Inside a launcher's rail, a latex band is stretched by a rope that runs round a sheave. One moving piece must join band and sheave.

Requirements, from the axis of the band's pin, x toward the winch end:

- Band: an eye 8 mm thick, standing upright, on a 6 mm cross pin 26 long at x 0. It pulls forward with up to 2,000 N.
- Sheave: 20 diameter, 7.5 thick, lying flat, on an upright 8 mm pin 18 long at x 19. Both rope runs leave rearward, 8.5 mm either side of centre.
- It slides 758 mm in a channel 28 wide and 33 high, centred on the band's pin.
- At full stretch it stops against a flat block at x 30. The sheave must not touch that block.
- Blown sand may get in. We make 100 a year.

Two slots at right angles do the job: an upright one, 9 mm wide, for the band's eye, and a level one, 8 mm high, for the sheave. Each leaves its guest at least 0.5 mm in all.

The body is 27 wide and 32 high, so it has 0.5 mm of room on every side of the channel. It ends at x 30, 1 mm beyond the sheave's rim, so the body meets the stop and not the sheave. Toward that end it tapers to 15 mm high.

I mill it from aluminium 6061-T6 in three set-ups and anodise it for sliding. Both pin holes are reamed 0.02 mm under size, so the pins stay in by themselves. The band's pin has 8.5 mm in each cheek: 1,000 / (8.5 × 6) = 20 MPa. The sheave's pin has 5 mm in each arm: 1,000 / (5 × 8) = 25 MPa.

CAD program (CadQuery, mm):

```python
"""Sheave slider."""

import cadquery as cq

rail_length = 1030
band_cocked = (42, 1000)
band_eye = (10, 8)
slider_size, slider_pin_at, band_pin = (30, 27, 32), 9, (6, 26)
sheave_at = 19
sheave_size = (20, 7.5, 1, 1)
sheave_pin = (8, 18)
press = 0.02
pocket_r = 4.2
fork_end, fork_slot, fork_root = rail_length - band_cocked[1], (band_eye[1] + 1, sheave_size[1] + 0.5), 6  # slots: for the band's eye, for the sheave
fork_side = [(-slider_pin_at, slider_size[2] / 2), (4, slider_size[2] / 2), (fork_end, sheave_pin[1] / 2 - 1.5)]

sheave_slot = (
    cq.Workplane("XY")
    .box(2 * fork_end, 2 * slider_size[1], fork_slot[1], centered=(False, True, True))
    .edges("|Y")
    .fillet(3.2)
    .translate((fork_root, 0, 0))
)
eye_pocket = (
    cq.Workplane("XY")
    .box(4 * slider_pin_at, fork_slot[0], 2 * slider_size[2])
    .edges("|Z")
    .fillet(pocket_r)
    .translate((-slider_pin_at, 0, 0))
)
band_pin_hole = cq.Workplane("XZ").circle((band_pin[0] - press) / 2).extrude(slider_size[1], both=True)
sheave_pin_hole = (
    cq.Workplane("XY")
    .center(sheave_at, 0)
    .circle((sheave_pin[0] - press) / 2)
    .extrude(slider_size[2], both=True)
)

slider = (  # about the band's pin
    cq.Workplane("XZ")
    .polyline(fork_side + [(x, -z) for x, z in reversed(fork_side)])
    .close()
    .extrude(slider_size[1] / 2, both=True)
    .cut(sheave_slot)
    .cut(band_pin_hole)
    .cut(eye_pocket)
    .cut(sheave_pin_hole)
)

result = slider
```
